At the chuck end of a wafer pre-aligner weighing 50 N, this piece holds the top plate 219 mm above the base plate and earths the frame. Measured from the middle of its outer face at the foot, M4 screws enter 6.5 mm inward and 15 mm to each side, reaching 12.5 mm in from below and 8 mm from above; two sheet covers meet on the outer face, each with M3 screws 11 mm from the middle at heights 25, 111 and 197 mm that reach 6.5 mm in, and an M4 screw clamps the earth wire's ring to the inner face at height 45 mm. An opening in the base plate begins 13.5 mm inward, and 400 pieces are needed a year.

Strength isn't the question here. Even the whole 50 N on a section of 13 x 45 mm gives 50 / 585 = 0.09 MPa. The screws decide the shape, because they enter from both ends and from two faces, so I use a solid bar of 6061, milled all over.

It is 13 mm thick. That puts the end screws in the middle with 4.5 mm of metal on each side, and keeps the foot 0.5 mm short of the opening in the base plate. The width of 45 mm takes the screws 30 mm apart and gives both covers a flat to meet on.

The lower M4 threads are 14 mm deep for screws that reach 12.5, the upper ones 10 for screws that reach 8. The six M3 threads are 8 mm deep and stay blind. The earth thread goes right through.

The bar is anodised, but the coating insulates, so the earth ring's seat and both ends are masked and stay bare. The base plate and the top plate must be bare too where the ends bear on them, or the earth stops at this bar.

The model, in CadQuery:

```python
"""Left upright."""

import cadquery as cq

PITCH = {2.5: 0.45, 3: 0.5, 4: 0.7, 5: 0.8}
TAP_DEPTH, DEEP_TAP = {2.5: 6.5, 3: 8, 4: 10, 5: 6}, {3: 10, 4: 14}  # blind threads
BASE_Z = 21  # the connectors hang this far below the mounting face, through the tool's deck
BASE_T = 6
BODY_L = 254
BODY_H = 233
TOP_T = 8  # with the rebate inside the covers
FLOOR_Z = BASE_Z + BASE_T
TOP_Z = BASE_Z + BODY_H
CEILING_Z = TOP_Z - TOP_T
COVER_T = 1.5
COVER_SETBACK = 0.5
INSIDE_X = BODY_L / 2 - COVER_SETBACK - COVER_T
COVER_SCREW_Y, COVER_SCREW_ZS = 11, (25, 111, 197)  # above the base plate
UPRIGHT_W = 45
LEFT_T = 13
UPRIGHT_H = CEILING_Z - FLOOR_Z
FRAME_SCREW_X, FRAME_SCREW_Y = 118.5, 15
EARTH_Z = FLOOR_Z + 45


def tap(body, plane, points, d, depth=None):
    """A blind thread, drilled three pitches deeper."""
    depth = depth or TAP_DEPTH[d]
    face = cq.Workplane(plane)
    body = body.copyWorkplane(face).pushPoints(points).hole(d, depth)
    return body.copyWorkplane(face).pushPoints(points).hole(d - PITCH[d], depth + 3 * PITCH[d])


# The outer face is x = 0 and looks toward -x
outer = cq.Plane(origin=(0, 0, 0), xDir=(0, -1, 0), normal=(-1, 0, 0))
bottom = cq.Plane(origin=(0, 0, 0), xDir=(1, 0, 0), normal=(0, 0, -1))
top = cq.Plane(origin=(0, 0, UPRIGHT_H), xDir=(1, 0, 0), normal=(0, 0, 1))

frame_screws = [(INSIDE_X - FRAME_SCREW_X, s * FRAME_SCREW_Y) for s in (-1, 1)]
cover_screws = [(s * COVER_SCREW_Y, z) for s in (-1, 1) for z in COVER_SCREW_ZS]

upright = cq.Workplane("XY").box(LEFT_T, UPRIGHT_W, UPRIGHT_H, centered=(False, True, False))
upright = tap(upright, bottom, frame_screws, 4, DEEP_TAP[4])
upright = tap(upright, outer, cover_screws, 3)
upright = tap(upright, top, frame_screws, 4)
upright = (
    upright.copyWorkplane(cq.Workplane(outer))
    .pushPoints([(0, EARTH_Z - FLOOR_Z)])
    .hole(4, LEFT_T)  # M4, earth
)

result = upright
```
